- Holds 40 plastic reaction cells at 37 °C and carries them between a dosing probe and a fixed light beam.
- Cells: strips of five at 9 pitch, strips at 45. Each cell is 8 across the carrier, 6.6 along it and 28 deep under its flange, with 0.5° draft, corners of R2 and a 1 mm floor; the last 1.6 taper in. Strip height over all: 34.2.
- Two rows, 12 apart. The beam crosses at z = 15.5 over the carrier's underside and must read each cell alone.
- Light stops stand 15 either side of the middle; the tunnel's roof is at z = 46.5.
- Underneath, from the middle: M3 screws at (7, -20) and (-7, 20), 4 mm dowels at (0, ±25), and a heating foil.
- A 3 x 10 sensor in the rear end.
- Reagent at 12 °C must be within 0.5 K in five minutes.
- 400 a year.

Heat has to cross air and plastic to reach the liquid, so the air gap decides the design. A straight pocket that fits a cell's top would leave about 0.3 mm a side near its foot. I step each pocket at 9 and 17 deep to follow the draft, which keeps the air between 0.1 and 0.2 on all four sides, down to the tapered end. With a time constant near 50 s, four minutes leave 25 x e^(-4.8) = 0.2 K.

The pockets are 26 deep in a 37 high block. Their floors lie at 11, so the strips pass 1.3 under the roof and the beam runs above the cells' floors.

The rows are staggered by 4.5. Each 1.8 mm window then crosses one cell and passes beside those of the other row, with about 0.36 of metal between. At 28 wide the block clears the light stops by 1.

It is milled from 6061, which spreads the foil's heat, and anodised black against stray light.

The part in CadQuery (millimetres):

```python
"""Cuvette carrier. Each cell stands in a pocket of its own, whose steps follow its draft, so that floor and four walls warm it: with a time constant
of 50 s, chilled reagent is within 0.3 K of the block after four minutes, and only then is the sample dosed."""

import math
import cadquery as cq

SHEET = 2
ROD_Z = 62
BLOCK_RISE = 13
SLIDE_Z = ROD_Z + BLOCK_RISE
PIN_SEAT = 3.97
DOWEL_L = 16
CELL = (8, 6.6, 28)
CELL_R = 2
CELL_DRAFT = 0.5
CELL_PITCH = 9
CELLS = 5
STRIPS = 4
ROW_X = 6
CARRIER, CARRIER_SPACER = (28, 192, 37), 9
CARRIER_SCREWS, CARRIER_DOWELS = [(7, -20), (-7, 20)], [(0, -25), (0, 25)]
POCKET_STEPS, CELL_PLAY = (0, 9, 17, 26), 0.1  # the depths at which a cell's pocket narrows or ends, and the air round the cell there
CARRIER_Z = SLIDE_Z + SHEET + CARRIER_SPACER
LIGHT_Z = 101.5
WINDOW_D = 1.8
PITCH = {2: 0.4, 2.5: 0.45, 3: 0.5, 4: 0.7, 5: 0.8, 6: 1}


def tan(degrees):
    return math.tan(math.radians(degrees))


def bore(points, d, depth):
    """Blind holes from the underside, as a tool."""
    return cq.Workplane("XY").pushPoints(points).circle(d / 2).extrude(depth)


def tapped(points, d, depth):
    """Blind threads; the tap drill goes three pitches further."""
    return bore(points, d, depth).union(bore(points, d - PITCH[d], depth + 3 * PITCH[d]))


THERMISTOR = (3, 10)
CELL_PLACES = [(0, (k - (CELLS - 1) / 2) * CELL_PITCH) for k in range(CELLS)]
ROWS = [(-ROW_X, -CELL_PITCH / 4), (ROW_X, CELL_PITCH / 4)]  # staggered: the light passes one row's cell and the other row's gap
STRIP_PLACES = [(x, y + (k - (STRIPS - 1) / 2) * CELLS * CELL_PITCH) for x, y in ROWS for k in range(STRIPS)]
POCKET_PLACES = [(x, y + cell) for x, y in STRIP_PLACES for _, cell in CELL_PLACES]
WINDOWS = sorted(y for _, y in POCKET_PLACES)
STRIP_RISE = CELL[2] - POCKET_STEPS[-1]  # of the flange over the carrier, as the cells stand on their pockets' floors


def pocket_plan(depth):
    """Width, length and corner radius of a cell's pocket, from the step at this depth down."""
    play = CELL_PLAY - (depth + STRIP_RISE) * tan(CELL_DRAFT)
    return round(CELL[0] + 2 * play, 2), round(CELL[1] + 2 * play, 2), CELL_R + CELL_PLAY


carrier = cq.Workplane("XY").box(*CARRIER, centered=(True, True, False))

for top, bottom in zip(POCKET_STEPS, POCKET_STEPS[1:]):
    width, length, radius = pocket_plan(top)
    pockets = (
        cq.Workplane("XY", origin=(0, 0, CARRIER[2] - bottom))
        .pushPoints(POCKET_PLACES)
        .rect(width, length)
        .extrude(bottom - top)
        .edges("|Z")
        .fillet(radius)
    )
    carrier = carrier.cut(pockets)

windows = (
    cq.Workplane("YZ", origin=(-CARRIER[0] / 2, 0, LIGHT_Z - CARRIER_Z))
    .pushPoints([(y, 0) for y in WINDOWS])
    .circle(WINDOW_D / 2)
    .extrude(CARRIER[0])
)
thermistor = (
    cq.Workplane("XZ", origin=(0, CARRIER[1] / 2, 5))
    .circle((THERMISTOR[0] + 0.1) / 2)
    .extrude(THERMISTOR[1])
)

result = (
    carrier.cut(windows)
    .cut(tapped(CARRIER_SCREWS, 3, 6.5))
    .cut(bore(CARRIER_DOWELS, PIN_SEAT, DOWEL_L - CARRIER_SPACER - SHEET + 1))
    .cut(thermistor)
)
```
